Behind a servo motor on a robot's elbow lies a room full of grease, and the grease must not reach the motor. The motor's spigot enters a 110 mm bore in the casing by 4 mm. The bore's floor lies 22 mm from the motor's flange and has a 48 mm opening, with two M6 threads on an 86 mm circle. A gear sleeve of 42 mm diameter turns through it at up to 4,660 rpm. The seal is a bought 42 x 60 x 12 lip seal. Find a way to hold it that allows the motor and gear to be pulled straight out. Make 1,000 a year.

A ring between bore and seal does this, screwed to the floor so that it stays behind when motor and gear come out. It is turned from hollow C45 bar. Its rim and the 60 mm seal seat are cut in one chucking, which keeps the lip concentric with the bore. The rim is 109.8 mm, so the ring drops in by hand and can sit at most 0.1 mm off centre. So loose a rim holds no grease back: the ring goes in on an unbroken bead of liquid gasket, laid on the floor between the 48 mm opening and the screws.

It is 16 mm thick and ends 2 mm short of the motor's spigot. The seat is 13 mm deep, and a 3 mm lip with a 48 mm hole stops the seal at the floor. The two M6 heads sink 9 mm deep, clear of the motor, with 7.5 mm of wall towards the seal.

CAD program (build123d, mm):

```python
"""J3 adapter."""

import math
from dataclasses import dataclass
from build123d import *

PITCH = {3: 0.5, 4: 0.7, 5: 0.8, 6: 1, 8: 1.25, 10: 1.5, 12: 1.75, 20: 2.5}
TAP_DRILL = {3: 2.5, 4: 3.3, 5: 4.2, 6: 5, 8: 6.8, 10: 8.5, 12: 10.2, 20: 17.5}
CLEARANCE = {3: 3.4, 4: 4.5, 5: 5.5, 6: 6.6, 8: 9, 10: 11, 12: 13.5, 20: 22}
CAP_HEAD = {3: (5.5, 2.5), 4: (7, 3), 5: (8.5, 4), 6: (10, 5), 8: (13, 6), 10: (16, 8), 12: (18, 10), 20: (30, 17)}  # ISO 4762: head, key
DRILL_POINT = 118
LEAD_IN = 0.5


def to_x(x, y=0, z=0, way=1):
    return Plane((x, y, z), x_dir=(0, 1, 0), z_dir=(way, 0, 0))


def to_z(x, y, z, way=1):
    return Plane((x, y, z), x_dir=(1, 0, 0), z_dir=(0, 0, way))


def turned(plane, angle):
    return Plane(plane.location * Rot(0, 0, angle))


def polar(radius, angle):
    return radius * math.cos(math.radians(angle)), radius * math.sin(math.radians(angle))


def circle_of(count, diameter, first=None):
    first = 180 / count if first is None else first
    return tuple(polar(diameter / 2, first + 360 * k / count) for k in range(count))


def steps(start, *lengths):
    """Corners (radius, z) of a stepped shaft or bore, from (diameter, z where it ends) in turn."""
    ends = [start, *(z for _, z in lengths)]
    return tuple(corner for (d, z), before in zip(lengths, ends) for corner in ((d / 2, before), (d / 2, z)))


def outline_of(corners, plane=Plane.XY):
    """A sketch through corners (x, y); a third number rounds that corner."""
    with BuildSketch(plane) as sketch:
        with BuildLine():
            Polyline(*[c[:2] for c in corners], close=True)
        make_face()
        for x, y, radius in (c for c in corners if len(c) == 3):
            fillet(sketch.vertices().sort_by_distance((x, y, 0))[0], radius)
    return sketch.sketch


def revolved(corners, plane=Plane.XY, mode=Mode.ADD):
    """Revolves the corners (radius, z) about the plane's normal."""
    half = Plane(plane.origin, x_dir=plane.x_dir, z_dir=-plane.y_dir)
    revolve(outline_of(corners, half), Axis(plane.origin, plane.z_dir), mode=mode)


@dataclass(eq=False)
class Holes:
    """Holes from the plane inward. A tapped one has its major diameter as deep as the thread; a spot face (diameter, height) stands on the plane."""
    name: str
    plane: Plane
    at: tuple
    d: float
    depth: float
    tap: float = 0
    thread: float = 0
    pitch: float = 0
    spot: tuple = ()
    reamed: bool = False

    @property
    def drill(self):
        return round(self.d - 0.3, 1) if self.reamed else self.d

    def cut(self):
        r, top = self.drill / 2, self.spot[1] if self.spot else 0
        mouth = [(self.spot[0] / 2, top), (self.spot[0] / 2, 0)] if self.spot else []
        wide, deep = (self.tap / 2, self.thread) if self.tap else (self.d / 2, self.depth - 0.5)
        wall = [(wide, 0), (wide, -deep), (r, -deep)] if wide > r else [(r, 0)]
        with BuildPart(mode=Mode.PRIVATE) as hole:
            revolved([(0, top), *mouth, *wall, (r, -self.depth), (0, -self.depth - r / math.tan(math.radians(DRILL_POINT / 2)))])
        with Locations(self.plane), Locations(*self.at):
            add(hole.part, mode=Mode.SUBTRACT)


def tapped(name, plane, at, m, thread, spot=()):
    return Holes(name, plane, at, TAP_DRILL[m], thread + math.ceil(2.5 * PITCH[m]), m, thread, PITCH[m], spot)


def machine(*groups):
    for group in groups:
        for feature in group:
            feature.cut()


@dataclass(frozen=True)
class Screws:
    """A set of cap screws. Planes given to it lie on the joint, their normal toward the heads."""
    m: int
    length: int
    grip: float
    at: tuple = ((0, 0),)

    def tapped(self, name, joint, through=0):
        return tapped(name, joint, self.at, self.m, through + math.ceil(2 * PITCH[self.m]) if through else self.length - self.grip + math.ceil(1.6 * PITCH[self.m]))

    def clear(self, name, joint, sunk=0):
        return Holes(name, joint.offset(self.grip), self.at, CLEARANCE[self.m], self.grip + 1, spot=(CAP_HEAD[self.m][0] + (1 if self.m < 8 else 2), sunk) if sunk else ())

    def places(self, joint):
        return [joint.location * Pos(x, y, self.grip) for x, y in self.at]


@dataclass(frozen=True)
class Round:
    """A turned piece about z: corners (radius, z) of its outside and its bore, both with z rising. Square outer corners are chamfered."""
    outer: tuple
    inner: tuple = ()

    def corners(self):
        inner = self.inner or ((0, self.outer[0][1]), (0, self.outer[-1][1]))
        ring, out = [Vector(c) for c in (*self.outer, *inner[::-1])], []
        for before, here, after in zip(ring[-1:] + ring, ring, ring[1:] + ring):
            come, go = here - before, after - here
            ease = min(LEAD_IN, 0.4 * come.length, 0.4 * go.length)
            square = here.X >= 5 and come.normalized().cross(go.normalized()).Z > 0.999 and abs(come.X * come.Y) < 1e-9
            out += [here - come.normalized() * ease, here + go.normalized() * ease] if square else [here]
        return [(c.X, c.Y) for c in out]


@dataclass(frozen=True)
class Mitre:
    """Straight mitre teeth about z, their apex at the origin, one of them on +x."""
    module: float
    count: int
    face: float

    @property
    def cone(self):
        return self.module * self.count / math.sqrt(2)

    @property
    def toe(self):
        return 1 - self.face / self.cone

    def corner(self, share, height):
        """(radius, z) at a share of the cone's length, height above the pitch cone as at the heel."""
        return share * (self.cone + height) / math.sqrt(2), share * (self.cone - height) / math.sqrt(2)

    def blank(self, back):
        """From the tip at the toe over the heel, and down the back cone to z = back."""
        return self.corner(self.toe, self.module), self.corner(1, self.module), (self.cone * math.sqrt(2) - back, back)

    def flank(self, points):
        """Half of a gap at the heel, an involute of the back cone: (across, height) from the root to past the tip."""
        pitch, out = self.cone, []
        for k in range(points):
            r = pitch + (2.4 * k / (points - 1) - 1.25) * self.module
            half = math.pi * self.module / 2 / pitch - tooth_angle(self.module, pitch, r, MITRE_BACKLASH * self.module)
            out.append((r * math.sin(half), r * math.cos(half) - pitch))
        return out


def tooth_angle(module, pitch, r, backlash):
    """Half the angle that a 20 degree involute tooth fills at radius r."""
    base = pitch * math.cos(math.radians(20))
    roll = [math.acos(min(1, base / radius)) for radius in (pitch, r)]
    return (math.pi * module / 2 - backlash) / 2 / pitch + math.tan(roll[0]) - roll[0] - math.tan(roll[1]) + roll[1]


@dataclass(frozen=True)
class Motor:
    """An AC servo motor with brake and encoder. Its flange lies on z = 0, its shaft points up, its terminal box is on +x."""
    name: str
    kg: float
    frame: int
    length: int
    pilot: int
    shaft_d: int
    shaft: int
    key: int
    screws: Screws
    gear_screw: Screws
    plugs: str  # the way its two sockets face: front, side or rear
    power_plug: str
    wire: str
    amps: float
    seal: tuple = ()  # its own shaft seal, where it stands in the grease
    mouths: int = 36  # of sockets that face the front, from its rear end

    def socket(self, side):
        """Mouth of the power socket (side 1) or the encoder's (-1)."""
        r, y = self.frame / 2, side * 0.14 * self.frame
        return {"front": to_z(r + 25, y, self.mouths - self.length), "side": to_x(r + 12, y, 26 - self.length), "rear": to_z(r - 18, y, -self.length - 4, -1)}[self.plugs]


MITRE_BACKLASH = 0.03
J3_MOTOR = Motor("AC servo motor 200 V 1.3 kW at 1500 rpm, 8.4 N m, 12 A, 5000 rpm at most, with 24 V brake and absolute encoder", 10, 130, 185, 110, 24, 40, 8,
                 Screws(8, 30, 14, circle_of(4, 150)), Screws(6, 50, 74), "side", "M23 6", "2.5 mm2", 12)
J3_SEAL = (42, 60, 12)
ADAPTER_FROM, ADAPTER_TO, ADAPTER_SEAL, ADAPTER_PLAY = 6, 22, 19, 0.2
J3_ADAPTER = Round(steps(ADAPTER_FROM, (J3_MOTOR.pilot - ADAPTER_PLAY, ADAPTER_TO)), steps(ADAPTER_FROM, (J3_SEAL[1], ADAPTER_SEAL), (48, ADAPTER_TO)))
MAIN_ADAPTER_SCREWS, J3_ADAPTER_SCREWS = Screws(6, 16, 7, circle_of(2, 102)), Screws(6, 16, 7, circle_of(2, 86))


def gear_outline(teeth):
    root, base, tip = teeth.root_d / 2, teeth.radius * math.cos(math.radians(20)), teeth.tip_d / 2
    foot, step, edges = max(root, base), 360 / teeth.count, []
    radii = [foot + (tip - foot) * share for share in (0, 0.15, 0.4, 0.7, 1)]
    thinning = teeth.backlash - 2 * teeth.shift * teeth.module * math.tan(math.radians(20))
    halves = [math.degrees(tooth_angle(teeth.module, teeth.radius, r, thinning)) for r in radii]
    for middle in (k * step for k in range(teeth.count)):
        for side in (-1, 1):
            flank = [Vector(polar(r, middle + side * half)) for r, half in zip(radii, halves)]
            edges.append(Edge.make_spline(flank))
            if base > root:
                edges.append(Edge.make_line(polar(root, middle + side * halves[0]), flank[0]))
        edges.append(Edge.make_three_point_arc(*(polar(tip, middle + a) for a in (-halves[-1], 0, halves[-1]))))
        edges.append(Edge.make_three_point_arc(*(polar(root, middle + a) for a in (halves[0], step / 2, step - halves[0]))))
    return Wire.combine(edges)[0]


def spur_teeth(teeth):
    """Cuts the gaps into a blank."""
    waste = Face(Wire.make_circle(teeth.tip_d / 2 + 2), [gear_outline(teeth)])
    extrude(Pos(0, 0, teeth.start) * waste, teeth.end - teeth.start, dir=(0, 0, 1), mode=Mode.SUBTRACT)


def mitre_teeth(mitre):
    sections = []
    for share in (0.55, 1.1):
        left, right = ([Vector(mitre.corner(share, height)[0], side * share * across, mitre.corner(share, height)[1]) for across, height in mitre.flank(13)] for side in (1, -1))
        sections.append(Wire([Edge.make_spline(left), Edge.make_line(left[-1], right[-1]), Edge.make_spline(right[::-1]), Edge.make_line(right[0], left[0])]))
    with PolarLocations(0, mitre.count, 180 / mitre.count):
        add(Solid.make_loft(sections, ruled=True), mode=Mode.SUBTRACT)


def turned_piece(shape, *cuts, teeth=None):
    with BuildPart() as piece:
        revolved(shape.corners(), turned(Plane.XY, 180))
        if teeth:
            mitre_teeth(teeth) if isinstance(teeth, Mitre) else spur_teeth(teeth)
        machine(cuts)
    return piece.part


ADAPTER_JOINT = to_z(0, 0, ADAPTER_TO, -1)
MAIN_ADAPTER_HOLES, J3_ADAPTER_HOLES = (screws.clear("screws", ADAPTER_JOINT, 9) for screws in (MAIN_ADAPTER_SCREWS, J3_ADAPTER_SCREWS))

result = turned_piece(J3_ADAPTER, J3_ADAPTER_HOLES)
```
